The rotor core of this eight-pole motor is made of sheets, about 1.25 million a year. It consists of four packs, each 26 mm long, on one shaft.

The shaft's seat is 34.1 mm across. A single 5 mm wide key stands 2 mm out of it along all four packs. Each pack carries eight arc magnets of 39.1 inner radius, 4 thick and 38° wide, glued on with a 0.05 film. They must be placed without a jig. To smooth the torque, each pack's magnets stand 3.75° further round than those of the pack before. We want one sheet for all packs.

A pole carries about 2.3 mWb, nearly steady. Peak torque is 43 Nm. The axis has to accelerate fast, so inertia counts. Speed goes up to 5,000 rpm.

A nearly steady field causes little loss in the rotor, so 0.5 mm sheet of M400-50A is good enough and means fewer sheets to stamp.

The disc is 78.1 across. Eight nibs, 4.6 wide and 1 high, stand in the 7° gaps and place the magnets with about 0.1 of play a side.

To get four angles from one sheet, the bore has four keyways at steps of 86.25°, 3.75° short of a quarter turn. Each pack goes on the key by another one.

The bore of 34 is pressed onto the 34.1 seat, so the fit carries the torque and the key only sets the angle.

Eight windows of 12.5 on a 53 circle take out about 0.8 kg and 5.6 kg cm² over the four packs. They lie behind the middles of the magnets, where the flux parts to both sides. The thinnest iron outside them, 6.3 mm, lies just where it parts and has little to carry.

CAD program (build123d, mm):

```python
"""Rotor lamination. Nibs place the magnets. Each pack sits on the key by another of the four keyways, which staggers its ring."""

from build123d import *

stator_bore = 88
stack = 104
stack_at = 60
slots = 24
slot_pitch = 360 / slots
poles = 8
magnet_rings = 4
magnet_t = 4
glue = 0.05
tape_t = 0.3
air_gap = 0.6
rotor_d = stator_bore - 2 * air_gap
core_d = rotor_d - 2 * (tape_t + magnet_t + glue)
core_bore, window_d, window_circle, rotor_sheet_t = 34, 12.5, 53, 0.5
staggers = [(k - (magnet_rings - 1) / 2) * slot_pitch / magnet_rings for k in range(magnet_rings)]
nib_w, nib_h = 4.6, 1  # between the magnets, which have 0.1 of play to each side
rotor_key = dict(w=5, length=100, at=stack_at + stack / 2, in_shaft=3, in_hub=2.3)  # DIN 6885 A
key_play = 0.05


def hub_keyway(key, bore):
    with BuildSketch() as keyway:
        RectangleRounded(bore / 2 + key["in_hub"], key["w"] + key_play, 0.25, align=(Align.MIN, Align.CENTER))
    return keyway.sketch


keyway_angles = [360 / magnet_rings * k - stagger for k, stagger in enumerate(staggers)]

keyway = hub_keyway(rotor_key, core_bore)
with BuildPart() as lamination:
    with BuildSketch():
        Circle(core_d / 2)
        with PolarLocations(core_d / 2, poles):
            RectangleRounded(2 * nib_h, nib_w, 0.3)
        Circle(core_bore / 2, mode=Mode.SUBTRACT)
        with Locations(*[Rot(0, 0, a) for a in keyway_angles]):
            add(keyway, mode=Mode.SUBTRACT)
        with PolarLocations(window_circle / 2, poles, 180 / poles):
            Circle(window_d / 2, mode=Mode.SUBTRACT)
    extrude(amount=rotor_sheet_t)

result = lamination.part
```
